The tail of a 320 mm wide outdoor robot needs a closing panel that carries its controls and a lifting handle, which may be pulled straight back with 660 N. Seen from behind, as (right of centre, above the belly's outer face) in mm, it takes a key switch at (112, 102) with a 22 mm neck and M4 screws on a 24 mm square, a 16 mm push button at (68, 102), a 19 mm charging socket at (-117, 102) with M3 screws on a 23 mm square, a 6.35 mm antenna jack at (-90, 17), and the handle's M6 screws at (±66, 37). The side walls offer M4 threads at (±155, 69), a cross-bar behind the panel has 4.5 mm holes at (±66, 124), a sill takes M4 screws from below at 0 and ±125, 23.5 mm ahead of the tail's face, the floor sheet starts 30.5 mm ahead of it, and the top cover's lip ends at height 131.6.

The handle's pull governs this piece; the rest is a pattern of holes. Each handle foot pulls with 330 N, 37 mm above the belly. With side and sill screws alone, the panel's upper edge would be free to bow outward. Two 4 mm holes therefore take pressed-in studs that pass through the cross-bar, straight above the handle's feet.

Between belly and studs the sheet then spans 124 mm. A strip 60 mm wide and 2.5 mm thick, less the handle's 6.6 mm hole, bends at about 155 MPa, under the 190 MPa or so at which 5052-H32 yields.

I laser-cut the outline and all openings and bend one flange under the belly. Barrels get 0.3 mm of play. The socket's four holes are 4.2 mm, for self-clinching M3 nuts, so nobody has to hold a nut inside. The top edge stops 1 mm under the cover's lip. Powder coat follows once the outer edges are broken.

The part in CadQuery (millimetres):

```python
"""Rear panel.

x points forward, y to the robot's left, z up. The origin is on the ground between the wheels: the belly's outer face lies at z = 91,
so heights here are 91 more than those above the belly, and the panel's outer face lies at x = -244.
"""

import math
import cadquery as cq

SIDES = (-1, 1)
CLEAR = {3: 3.4, 4: 4.5, 5: 5.5, 6: 6.6}  # ISO 273 medium clearance holes
CLINCH_HOLE = {3: 4.2, 4: 5.4}  # for self-clinching nuts and standoffs


def corners(long, wide, about=(0, 0)):
    return [(about[0] + i * long / 2, about[1] + j * wide / 2) for i in SIDES for j in SIDES]


BODY_W = 320
NOSE_X, TAIL_X = 252, -244
BELLY_Z, DECK_Z = 91, 234
BEVEL = 10
SKIN, SKIN_R = 2.5, 4  # floor and end panels: thickness, inner bend radius
COVER = 2
FOAM_FITTED = 2
SEAM = 1  # least gap between two sheets that butt: 0.16 goes to their coats, and up to 0.5 to the scatter of their bends
FRAME_TOP = DECK_Z - COVER - FOAM_FITTED
REAR = cq.Plane(origin=(TAIL_X, 0, 0), xDir=(0, -1, 0), normal=(-1, 0, 0))  # seen from behind: (to the right, z)
BELLY = cq.Plane(origin=(0, 0, BELLY_Z), xDir=(1, 0, 0), normal=(0, 0, -1))

WALL = 10
EDGE_Y = (BODY_W - WALL) / 2  # the line of screws along each wall
UNDER_FLANGE = 30  # each end panel wraps so far under the belly
SILLS_X = (NOSE_X - UNDER_FLANGE, TAIL_X + UNDER_FLANGE)
SILL_ROWS = 13
SILL_SCREWS_Y = (-125, 0, 125)
HEADER_W = 20
REAR_HEADER_Z = FRAME_TOP - HEADER_W
REAR_UNDER_SCREWS = [(SILLS_X[1] - SILL_ROWS / 2, y) for y in SILL_SCREWS_Y]
REAR_EDGE_SCREWS = [(s * EDGE_Y, 160) for s in SIDES]
PANEL_DROP = COVER * math.sin(math.radians(45)) + SEAM  # a panel ends one seam under the inner corner of the cover's square-cut lip
REAR_PANEL_PATH = [(TAIL_X, DECK_Z - BEVEL - PANEL_DROP), (TAIL_X, BELLY_Z), (SILLS_X[1] - SEAM / 2, BELLY_Z)]
SWITCH_AT = (112, 193)
SWITCH_NECK = 22
SWITCH_HOLES = corners(24, 24)
BUTTON_AT = (68, 193)
BUTTON_THREAD = 16
SOCKET_AT = (-117, 193)
SOCKET_D = 19
SOCKET_HOLES = 23
ANTENNA_AT = (-90, 108)
SMA_THREAD = 6.35
HANDLE_Z = 128
HANDLE_CENTRES = 132
SWITCH_SCREWS = [(SWITCH_AT[0] + u, SWITCH_AT[1] + v) for u, v in SWITCH_HOLES]
SOCKET_SCREWS = corners(SOCKET_HOLES, SOCKET_HOLES, SOCKET_AT)
HANDLE_SCREWS = [(s * HANDLE_CENTRES / 2, HANDLE_Z) for s in SIDES]
PANEL_STUDS = [(u, REAR_HEADER_Z + 5) for u, _ in HANDLE_SCREWS]  # they lead the handle's pull into the rear header
PANEL_PLAY = 0.3  # a barrel in its panel hole


def holes(body, plane, points, diameter):
    """Cuts plain holes through the skin at points of a face."""
    return body.copyWorkplane(cq.Workplane(plane)).pushPoints(points).hole(diameter, SKIN)


top, bend, end = REAR_PANEL_PATH
panel = (
    cq.Workplane("XZ")
    .polyline([top, bend, end, (end[0], end[1] + SKIN), (bend[0] + SKIN, bend[1] + SKIN), (top[0] + SKIN, top[1])])
    .close()
    .extrude(BODY_W / 2, both=True)
    .edges("<X and <Z")
    .fillet(SKIN_R + SKIN)
    .edges(cq.selectors.NearestToPointSelector((TAIL_X + SKIN, 0, BELLY_Z + SKIN)))
    .fillet(SKIN_R)
)
for at, barrel in ((SWITCH_AT, SWITCH_NECK), (BUTTON_AT, BUTTON_THREAD), (SOCKET_AT, SOCKET_D), (ANTENNA_AT, SMA_THREAD)):
    panel = holes(panel, REAR, [at], barrel + PANEL_PLAY)
panel = holes(panel, REAR, REAR_EDGE_SCREWS + SWITCH_SCREWS, CLEAR[4])
panel = holes(panel, BELLY, REAR_UNDER_SCREWS, CLEAR[4])
panel = holes(panel, REAR, SOCKET_SCREWS, CLINCH_HOLE[3])
panel = holes(panel, REAR, HANDLE_SCREWS, CLEAR[6])
panel = holes(panel, REAR, PANEL_STUDS, 4)

result = panel
```
